A small vertical ball screw turns in a pair of angular contact bearings, which need retaining in their block.

- The bearings are 6 x 17 x 6 mm each. Together they stand 0.4 mm proud of the block.
- Only the outer ring may be touched. Its inside diameter is about 9.6 mm.
- A 9 mm spacer and an M6 nut, 10 mm across flats, turn on the screw. The nut starts 1.5 mm above the bearings.
- The block has four M3 threads on a 21 mm square about the axis.
- A belt pulley turns 5.5 mm above the bearings.
- The screw can push upward with 280 N.
- The bearings must be clamped even if they are slightly narrow.
- Supply 25 a year.

A flat plate does this job, so I cut it by laser from 3 mm aluminium 6061-T6 and countersink it. No turned register is needed, because the bearings centre themselves in the block.

The bore is 14 mm. It overlaps the 17 mm outer ring by 1.5 mm all round and clears the inner ring. The nut is about 11.5 mm over its corners, so it turns inside the bore with more than 1 mm to spare.

The outline is 32 mm square, which leaves metal round the four M3 holes. At 280 N each screw takes 70 N, about 7 mm from where the cap bears on the ring. On a corner strip about 15 mm wide that gives 70 x 7/(15 x 3²/6), or about 22 MPa.

Tightening the screws loads the cap far more, because its corners hang over the open gap. At a usual 1 N m an M3 screw pulls with about 1700 N, which gives about 520 MPa and would bend the corners for good, as 6061-T6 yields at about 240 MPa. So tighten them to 0.3 N m only. Each then pulls with about 500 N, which gives about 156 MPa, and the four together hold the bearings down with 2000 N against the screw's 280 N.

The cap bears on the bearings and not on the block, so the 0.4 mm gap stays open. Flush heads leave 2.5 mm below the pulley.

CAD program (build123d, mm):

```python
"""Z bearing cap."""

from build123d import *

UP = (0, 0, 1)
CUT = Mode.SUBTRACT


def pair(half, middle=0):
    return (middle - half, middle + half)


def grid(xs, ys, zs):
    """All points whose coordinates are these numbers or lists of numbers."""
    xs, ys, zs = (v if isinstance(v, (tuple, list)) else (v,) for v in (xs, ys, zs))
    return [(x, y, z) for x in xs for y in ys for z in zs]


CLEARANCE = {3: 3.4, 4: 4.5, 5: 5.5, 6: 6.6}
Z_CAP_T = 3
Z_CAP_SIZE = 32
Z_CAP_BORE = 14
Z_CAP_PITCH = 21


def facing(way, points):
    """Places at the points, each with its z pointing that way."""
    return [Location(Plane(p, z_dir=way)) for p in points]


def turned(profile):
    """A solid about z from its (radius, z) outline."""
    return Solid.revolve(Face(Wire.make_polygon([(r, 0, z) for r, z in profile])), 360, Axis.Z)


def rounded(xs, ys, radius=0):
    """A rectangle between two x and two y."""
    with BuildSketch() as shape:
        with Locations((sum(xs) / 2, sum(ys) / 2)):
            Rectangle(abs(xs[1] - xs[0]), abs(ys[1] - ys[0]))
        if radius:
            fillet(shape.vertices(), radius)
    return shape.sketch


def slab(xs, ys, zs, radius=0, mode=Mode.ADD):
    """Extrudes that rectangle between two z."""
    extrude(Plane.XY.offset(min(zs)) * rounded(xs, ys, radius), amount=abs(zs[1] - zs[0]), dir=UP, mode=mode)


def bosses(way, points, profile, mode=Mode.ADD):
    with Locations(*facing(way, points)):
        add(turned(profile), mode=mode)


def holes(way, points, *steps):
    """Sinks a hole of (diameter, depth) steps at each point of a face that looks that way."""
    outline = [(d / 2, -depth) for d, depth in steps]
    bosses(way, points, [(0, 0), *outline] + ([(0, outline[-1][1])] if outline[-1][0] else []), CUT)


def drilled(way, points, d, depth):
    holes(way, points, (d, 0), (d, depth))


def countersunk(way, points, m, depth):
    """For ISO 10642 heads."""
    holes(way, points, (2.24 * m, 0), (CLEARANCE[m], (2.24 * m - CLEARANCE[m]) / 2), (CLEARANCE[m], depth))


size = Z_CAP_SIZE
t = Z_CAP_T
bore = Z_CAP_BORE
pitch = Z_CAP_PITCH

with BuildPart() as cap:
    slab(pair(size / 2), pair(size / 2), (0, t), 2)
    drilled(UP, [(0, 0, t)], bore, t)
    countersunk(UP, grid(pair(pitch / 2), pair(pitch / 2), t), 3, t)

result = cap.part
```
